Two forceps arms are pushed apart behind their pivot by a spring and by the clamp in the tips. We need the piece that slides along them and holds them wherever the user lets go.

Measured from the pivot axis, rearward along the centreline: at the middle setting the arms' outer faces stand 11.47 mm either side of the centreline at 29 mm, which is where the piece's rear face should sit. They diverge rearward by 6° a side, and by 4.2° to 7.7° over the locking range. The arms are 6.0 mm thick, with outer edges rounded to 1 mm. The piece goes on over the front of the arms. Afterwards a screw head on the pivot axis, 6.5 mm across and standing 1.8 mm below the arms, has to stop it.

Each arm pushes outward with up to 246 N. Expect washing, 134 °C steam and repeated rubbing. Quantity: 6,000 a year.

A closed flat link does the job with no moving parts: the diverging arms wedge against the ends of its window.

The window is 2 × 11.47 = 22.9 mm long, which puts the rear face at 29 mm. It is 6.3 mm high, giving 0.3 mm of play over the arms, and its 1 mm corners follow their rounded edges.

Strength is easy. The two long webs are 2.5 by 2 mm, so tension is 246 / (2 × 2.5 × 2) = 25 MPa. Wear decides the material, since the load lands on a line about 4 mm long: stainless 420, hardened.

The link is pierced and blanked from 2 mm strip. Webs of 1.25 times the thickness pierce without distorting. The lower web reaches 2.65 mm below the arms, so it runs into the side of the screw head. Outside corners of 4.5 mm and edges rounded to 0.4 mm keep it kind to gloves.

The part in FreeCAD (millimetres):

```python
"""Lock loop. It hangs loose on the shanks until the spring presses their outer faces against the flat ends of its window.

The origin is the middle of the front face, 27 mm behind the pivot axis at the middle setting. Z points rearward, X runs through the arms' thickness and Y across both arms.
"""

from math import radians, tan

import FreeCAD as App
import Part
from FreeCAD import Vector

THICK = 6
OUTER_R = 1
EDGE_R = 0.4  # of the edges of both flat faces, the window's too, which tumbling and polishing round
KNEE_X = 5.5
KNEE_Y = 9
LOCK_SLOPE = 6  # of the rear shank: under the friction angle, so the loop stays where it is wedged
LOOP_X, LOOP_T, LOOP_L, LOOP_R = 28, 2, 30.5, 4.5
LOOP_WEB, LOOP_PLAY = 2.5, 0.3


def outer_y(x):
    return KNEE_Y + (x - KNEE_X) * tan(radians(LOCK_SLOPE))


def is_upright(edge):
    return abs(edge.Vertexes[0].Z - edge.Vertexes[-1].Z) > 1e-6


def rounded_block(width, length, radius):
    block = Part.makeBox(width, length, LOOP_T, Vector(-width / 2, -length / 2, 0))
    return block.makeFillet(radius, [e for e in block.Edges if is_upright(e)])


WINDOW_L, WINDOW_H = 2 * outer_y(LOOP_X + LOOP_T / 2), THICK + LOOP_PLAY
LOOP_H = WINDOW_H + 2 * LOOP_WEB

window = rounded_block(WINDOW_H, WINDOW_L, OUTER_R)

loop = rounded_block(LOOP_H, LOOP_L, LOOP_R).cut(window)
loop = loop.makeFillet(EDGE_R, [e for e in loop.Edges if not is_upright(e)])

result = loop
Part.show(result)
```
